Needed 200,000 times a year, this part closes the gear room of a micro servo and fixes the servo to a frame through two 2.0 mm holes 27.8 mm apart, its underside (z 0) resting on the frame and on a 22.8 × 12.2 mm case. Lips 0.8 mm high on the case centre it by its inner walls, with crush ribs that measure 20.88 × 10.28 mm across. With x from the middle, it guides the output's 4.8 mm journal at x -5.5 from z 8.9 to 10.9 under 60 N sideways, and the tip of a fixed 1.2 mm pin at x 0.5, ending at z 10.25, under 34 N; both gear stacks end at z 8.9. Wheels 10.0 mm across at x -5.5 and 9.7 mm at x 0.5 turn below z 4.6, then a 9.6 mm wheel at x -5.5 and a 3.7 mm pinion at x 0.5 up to the stack tops, while four 1.2 mm thread-forming screws at x ±10.1, y ±4.8 reach 3 mm past z 0.

The cover is two bearings joined by a thin shell. PA6 suits both: it runs against the greased journal and fills thin walls.

The journal's bore is 4.9 mm and guides it over 1.75 mm, so 60 N gives 60 / (4.8 × 1.75) = 7.1 MPa. The pin's socket is 1.22 mm and bears over about 1.05 mm, or 27 MPa. It ends 0.2 mm beyond the pin, so a long pin does not lift the roof. Collars hanging at z 9.0 leave each gear stack 0.1 mm of float.

The tower follows the gears as two lobes, 11.6 and 5.2 mm across. The small one keeps a 0.5 mm wall round its pinion.

The tabs are 2.5 mm thick. Pockets 1.4 mm deep core them from below, because solid tabs beside 1 mm walls would sink. The screws form their thread in 0.95 mm pilots. Everything draws straight from a two-plate mould parted at z 0.

The part in build123d (millimetres):

```python
"""Gear cover. Origin: the middle of its underside, where it rests on the case.

UPPER_SEAM, SHOULDER, TOWER_TOP, STACK_TOP and the constants in _Z count from the servo's base, 15.8 below the origin.
"""

import math
from collections import namedtuple
from build123d import *

ON = (Align.CENTER, Align.CENTER, Align.MIN)
UNDER = (Align.CENTER, Align.CENTER, Align.MAX)
CASE_L = 22.8
CASE_W = 12.2  # fits the class's frame opening of 23.3 x 12.7
CORNER_R = 0.6
EDGE_R = 0.2
INSIDE_R = 0.4  # upright inside corners
FLOOR_R = 0.25  # where walls meet a floor or ceiling
WALL = 1.0
DRAFT = 0.5
UPPER_SEAM = 15.8
SHOULDER = 22.7
TOWER_TOP = 26.7
TOWER_D = 11.6
LOBE_D = 5.2  # the least that leaves a wall round the last pinion
LEAD_IN = 0.15  # at the mouths of the output's bearing and the screw pilots
BORE_LEAD_IN = 0.1  # at the mouth of the middle pin's socket
TAB_SPAN = 32.3
TAB_T = 2.5
TAB_R = 1.2
TAB_HOLES = 27.8
TAB_HOLE_D = 2.0
TAB_SLOT = 1.1
TAB_POCKET = (2.6, 2.9, 1.4)  # cored from below, each side of the hole
TAB_POCKET_GRID = (27.4, 7.0)
SCREW_INSET = 1.3
SCREW_PILOT = 0.95
SCREW_BOSS_R = 1.2
SCREWS = [(i * (CASE_L / 2 - SCREW_INSET), j * (CASE_W / 2 - SCREW_INSET)) for i, j in ((-1, -1), (1, 1), (-1, 1), (1, -1))]
Mesh = namedtuple("Mesh", "module pinion wheel centres shift pinion_addendum wheel_addendum face")
AXLE_CENTRES = 6.0
MESH_1 = Mesh(0.19, 9, 50, 5.6, 0.55, 0.85, 1.0, 0.7)  # motor pinion to first gear
MESH_2 = Mesh(0.2, 11, 49, AXLE_CENTRES, 0.7, 0.85, 1.15, 1.3)  # first to second gear
MESH_3 = Mesh(0.35, 8, 26, AXLE_CENTRES, 0.45, 0.9, 0.95, 1.7)  # second to third gear
MESH_4 = Mesh(0.35, 8, 26, AXLE_CENTRES, 0.4, 0.9, 0.9, 4.0)  # third gear to output
OUTPUT_FROM_END = 5.9
OUTPUT_X = OUTPUT_FROM_END - CASE_L / 2
MIDDLE_X = OUTPUT_X + AXLE_CENTRES
WHEEL_GAPS = (0.35, 0.4, 0.25)  # between wheels that overlap, each more than their floats and tilts take up
FILM = 0.02  # above and below the tower's roof, the band in which its edges are picked for rounding
END_FLOAT = 0.1  # above each stack
GEAR_1_Z = 15.9
GEAR_2_Z = GEAR_1_Z + MESH_1.face + WHEEL_GAPS[0]
GEAR_3_Z = GEAR_2_Z + MESH_2.face + WHEEL_GAPS[1]
OUTPUT_Z = GEAR_3_Z + MESH_3.face + WHEEL_GAPS[2]
THRUST_H = 0.1  # shoulder on the output wheel
STACK_TOP = OUTPUT_Z + MESH_4.face + THRUST_H
THRUST_Z = STACK_TOP + END_FLOAT
WHEEL_ROOM_D = 10.35  # round the second and third gears
TOWER_ROOM_D = 10.1  # round the output wheel
LOBE_ROOM_D = 4.2  # round the third gear's pinion
JOURNAL_PLAY = 0.1  # of the output in the tower, on the diameter
PIN_D = 1.2
MIDDLE_PIN_L = 12.9
MIDDLE_PIN_Z = 13.15
SOCKET_PLAY = 0.02  # round the middle pin's tip, on the diameter
SOCKET_BOSS_D = 2.8
PIN_END_ROOM = 0.2  # beyond the middle pin's tip, so that a long pin stays off the socket's thin roof
JOURNAL_D = 4.8
THRUST_D = 6.0


def mouth(d, lead_in=LEAD_IN):
    """The cone that opens a hole of diameter d in the face z = 0, the hole lying below."""
    with BuildPart() as cone:
        Cone(d / 2 - lead_in, d / 2 + lead_in, 2 * lead_in, align=UNDER)
    return cone.part


def drafted(sketch, height, angle=DRAFT, end_r=0):
    """The sketch raised by height, or sunk if that is negative, its walls leaning in and its far edges rounded by end_r."""
    way, solids = Vector(0, 0, math.copysign(1, height)), []
    for face in sketch.faces():
        with BuildPart() as prism:
            extrude(face, amount=abs(height), dir=way)
            draft([wall for wall in prism.faces() if abs(wall.normal_at().Z) < 0.5], Plane(face.center(), z_dir=way), angle)
            if end_r:
                fillet(prism.edges().group_by(Axis((0, 0, 0), way))[-1], end_r)
        solids.append(prism.solid())
    return solids


def softened(sketch):
    """The outline of a room, with its corners rounded."""
    return Face(sketch.face().outer_wire().offset_2d(-INSIDE_R).offset_2d(INSIDE_R))


def corners(radius, z=0):
    """The four corner blocks, rounded about the screws."""
    with BuildSketch(Plane.XY.offset(z)) as blocks:
        with Locations(*[(x + math.copysign(SCREW_INSET, x), y + math.copysign(SCREW_INSET, y)) for x, y in SCREWS]):
            RectangleRounded(2 * (SCREW_INSET + radius), 2 * (SCREW_INSET + radius), radius)
    return blocks.sketch


def room(z=0):
    """The inside of the case, less the screw bosses."""
    with BuildSketch(Plane.XY.offset(z)) as inside:
        Rectangle(CASE_L - 2 * WALL, CASE_W - 2 * WALL)
        add(corners(SCREW_BOSS_R), mode=Mode.SUBTRACT)
    return inside.sketch


def lobes(large_d, small_d, z):
    with BuildSketch(Plane.XY.offset(z)) as plan:
        with Locations((OUTPUT_X, 0)):
            Circle(large_d / 2)
        with Locations((MIDDLE_X, 0)):
            Circle(small_d / 2)
    return plan.sketch


shoulder, top, thrust = SHOULDER - UPPER_SEAM, TOWER_TOP - UPPER_SEAM, THRUST_Z - UPPER_SEAM
with BuildPart() as cover:
    with BuildSketch():
        RectangleRounded(CASE_L, CASE_W, CORNER_R)
    extrude(amount=shoulder, taper=DRAFT)
    fillet(cover.edges().group_by(Axis.Z)[-1], EDGE_R)
    with BuildSketch():
        RectangleRounded(TAB_SPAN, CASE_W, TAB_R)
    extrude(amount=TAB_T, taper=DRAFT)
    add(drafted(lobes(TOWER_D, LOBE_D, shoulder - WALL / 2), top - shoulder + WALL / 2))
    fillet(cover.edges().group_by(Axis.Z)[-1], EDGE_R)
    # Gear room, and the tower's room for the last mesh
    with BuildSketch(mode=Mode.PRIVATE) as gear_room:
        add(room())
        with Locations((OUTPUT_X, 0), (MIDDLE_X, 0)):
            Circle(WHEEL_ROOM_D / 2)
    add(drafted(softened(gear_room.sketch), shoulder - WALL, end_r=FLOOR_R), mode=Mode.SUBTRACT)
    add(drafted(softened(lobes(TOWER_ROOM_D, LOBE_ROOM_D, shoulder - 1.5 * WALL)), top - shoulder + WALL / 2, end_r=FLOOR_R), mode=Mode.SUBTRACT)
    # Two collars hang from the tower's roof and take the thrust of the stacks
    with BuildSketch(Plane.XY.offset(top - WALL), mode=Mode.PRIVATE) as collars:
        with Locations((OUTPUT_X, 0)):
            Circle(THRUST_D / 2)
        with Locations((MIDDLE_X, 0)):
            Circle(SOCKET_BOSS_D / 2)
    add(drafted(collars.sketch, thrust - top + WALL, 2 * DRAFT))
    roof = cover.edges().filter_by_position(Axis.Z, top - WALL - FILM, top - WALL + FILM)
    fillet([edge for edge in roof if edge.is_closed], FLOOR_R)
    # Output bearing and socket for the middle pin
    with Locations((OUTPUT_X, 0, thrust)):
        Cylinder((JOURNAL_D + JOURNAL_PLAY) / 2, top, align=ON, mode=Mode.SUBTRACT)
        add(mouth(JOURNAL_D + JOURNAL_PLAY), rotation=(180, 0, 0), mode=Mode.SUBTRACT)
    with Locations((MIDDLE_X, 0, thrust)):
        Cylinder((PIN_D + SOCKET_PLAY) / 2, MIDDLE_PIN_Z + MIDDLE_PIN_L + PIN_END_ROOM - THRUST_Z, align=ON, mode=Mode.SUBTRACT)
        add(mouth(PIN_D + SOCKET_PLAY, BORE_LEAD_IN), rotation=(180, 0, 0), mode=Mode.SUBTRACT)
    # Pilot holes for the case screws
    with Locations(*SCREWS):
        Cylinder(SCREW_PILOT / 2, shoulder - WALL, align=ON, mode=Mode.SUBTRACT)
        add(mouth(SCREW_PILOT), rotation=(180, 0, 0), mode=Mode.SUBTRACT)
    # Slotted mounting holes, and the pockets that core the tabs out
    with BuildSketch():
        with PolarLocations(TAB_HOLES / 2, 2):
            Circle(TAB_HOLE_D / 2)
            Rectangle(TAB_SPAN - TAB_HOLES, TAB_SLOT, align=(Align.MIN, Align.CENTER))
    extrude(amount=TAB_T, mode=Mode.SUBTRACT)
    with BuildSketch(mode=Mode.PRIVATE) as pockets:
        with GridLocations(*TAB_POCKET_GRID, 2, 2):
            RectangleRounded(*TAB_POCKET[:2], CORNER_R)
    add(drafted(pockets.sketch, TAB_POCKET[2], 2 * DRAFT, FLOOR_R), mode=Mode.SUBTRACT)

result = cover.part
```
